Half of a camera head's housing is needed, the side at y > 0; the other half meets it at y = 0. Origin: pan axis, mid-height of the fixed carrier; x points to the camera.

Hold it on the head's frame: a flat at y = 17 with M3 at x = 50, z = 40, and a cheek at y = 24 with M3 at (50, -30) and (87, -56). Screw heads stand on the cheek at (50, -10) and (50, -50), and a sensor up to y = 26.4 round (105, -83).

The carrier, 39 mm in radius and 100 mm high, enters from behind, and its 26 mm neck sweeps ±100° as the head pans. Drive parts turn within 35 mm of the axis, up to z = 85. The camera tilts about (105, -83), from 70° down to 20° up, on an arm that reaches y = 0; all else on it stays 40 mm from that axis. In front of the axis and below it, the cheek ends 27 mm away. It must look tidy, stop splashes and survive hands. Quantity: 200 a year.

The shape joins a drum round the pan axis to a box round the tilt drive, with seats at two depths. Forming can't make the inner seats, and a mould doesn't pay at 200 a year. It is printed in ABS, lying on its outer side with supports, then painted.

Walls are 2 mm. The drum's wall stays 2 mm outside the drive parts. The flank is at y = 28.5 and its inside at 26.5. That alone would leave 0.1 mm over the sensor, less than a print holds, so the inside has two pockets, 8 mm wide and 0.5 mm deep, over the sensor's screw heads at (90, -83) and (120, -83). They leave 0.6 mm over the heads, and 1.5 mm of wall. Between z = -51 and 51 the rear is open to x = 31, for carrier and neck.

The lower front corner is an arc of 30 mm about the tilt axis, so the camera keeps its distance at every angle. The slot for its arm leaves 1.5 mm.

A rib lands on the frame's flat and a broad pad on the cheek, so the three flush M3 screws don't bend the wall. The pad has a 10 mm hole for the lower screw head.

Each half ends 0.15 mm short of y = 0, which leaves a seam 0.3 mm wide without a lap. Open, it would let splashes in from above, so once both halves are on, the seam is filled with neutral silicone, over the top, down the front to the slot and down the back, both above and below the carrier. To open the head, the silicone is cut with a knife, and the seam is filled again afterwards.

The model, in CadQuery:

```python
"""Right head cover."""

import cadquery as cq

DRUM_R = 50
HEAD_R = 39
HEAD_HALF = 28.5
HEAD_FRONT = 135
HEAD_TOP = 89
HEAD_BOTTOM = -84
NOD_X, NOD_Z, NOD_Y, NOD_HALF = 105, -83, -7, 7
SENSOR_SCREWS = [(-15, 0), (15, 0)]  # from the tilt axis
FRAME_HALF, CHEEK, CHEEK_SCREWS, HEAD_COVER_SCREWS = 17, 7, [(50, -10), (50, -50)], [(50, 40), (50, -30), (87, -56)]


def block(x0, x1, y0, y1, z0, z1):
    return cq.Workplane("XY").box(x1 - x0, y1 - y0, z1 - z0, centered=False).translate((x0, y0, z0))


def plate(points, y0, y1):
    """Extrudes a polygon of (x, z) points from y0 to y1."""
    return cq.Workplane("XZ", origin=(0, y1, 0)).polyline(points).close().extrude(y1 - y0)


def rods(d, y0, y1, places):
    return cq.Workplane("XZ", origin=(0, y1, 0)).pushPoints(places).circle(d / 2).extrude(y1 - y0)


def head_body(wall):
    corners = [
        (10, HEAD_TOP - wall, 0),
        (80, HEAD_TOP - 2 - wall, 150),
        (HEAD_FRONT - wall, HEAD_TOP - 16 - wall, 26 - wall),
        (HEAD_FRONT - wall, NOD_Z - 30 + wall, 30 - wall),
        (NOD_X - 30 + wall, NOD_Z - 30 + wall, 22 - wall),
        (NOD_X - 33 + wall, HEAD_BOTTOM + wall, 0),
        (10, HEAD_BOTTOM + wall, 0),
    ]
    body = plate([(x, z) for x, z, _ in corners], wall - HEAD_HALF, HEAD_HALF - wall)
    for x, z, radius in corners:
        if radius:
            body = body.edges(cq.selectors.NearestToPointSelector((x, 0, z))).fillet(radius)
    drum = (
        cq.Workplane("XY", origin=(0, 0, HEAD_BOTTOM + wall))
        .circle(HEAD_R - wall)
        .extrude(HEAD_TOP - HEAD_BOTTOM - 2 * wall)
        .faces("<Z").edges().fillet(4 - wall)
        .faces(">Z").edges().fillet(6 - wall)
    )
    return body.union(drum)


def make_right_head_cover():
    cover = head_body(0).cut(head_body(2))
    cover = cover.cut(block(-60, 31, -60, 60, -DRUM_R - 1, DRUM_R + 1))

    nod = [(NOD_X + 10, NOD_Z + 13), (150, NOD_Z + 13), (150, NOD_Z - 48), (NOD_X - 32, NOD_Z - 48), (NOD_X - 20, NOD_Z - 12)]
    cover = cover.cut(plate(nod, NOD_Y - NOD_HALF - 1.5, NOD_Y + NOD_HALF + 1.5))

    groove = (
        block(HEAD_FRONT - 0.6, 150, -23, 23, -130, -15).edges("|X").fillet(4)
        .cut(block(HEAD_FRONT - 0.6, 150, -21.8, 21.8, -129, -16.2).edges("|X").fillet(3))
    )
    cover = cover.cut(groove)

    # A rib lies on the frame's flat and carries the cover's top
    rib = block(43, 57, FRAME_HALF, HEAD_HALF - 1, 12, HEAD_TOP - 2).edges("|Y").fillet(3)
    cover = cover.union(rib)

    seat = (
        plate([(33, -18), (62, -18), (93, -50), (93, -62), (70, HEAD_BOTTOM + 1), (33, HEAD_BOTTOM + 1)], FRAME_HALF + CHEEK, HEAD_HALF - 1)
        .edges("|Y")
        .edges(cq.selectors.BoxSelector((30, 0, -65), (95, 40, -15)))
        .fillet(4)
        .cut(rods(10, FRAME_HALF, HEAD_HALF, [CHEEK_SCREWS[1]]))
    )
    cover = cover.union(seat)

    # For countersunk screws to ISO 10642
    cover = (
        cover.copyWorkplane(cq.Workplane("ZX", origin=(0, HEAD_HALF, 0)))
        .pushPoints([(z, x) for x, z in HEAD_COVER_SCREWS])
        .cskHole(3.4, 2.24 * 3, 90, depth=HEAD_HALF)
    )

    # Pockets in the flank's inside clear the heads of the sensor's screws
    cover = cover.cut(rods(8, FRAME_HALF + CHEEK, HEAD_HALF - 1.5, [(NOD_X + u, NOD_Z + v) for u, v in SENSOR_SCREWS]))

    # The seam between the halves is filled with neutral silicone once both are on
    return cover.intersect(block(-60, 160, 0.15, 60, -140, 130))


result = make_right_head_cover()
```
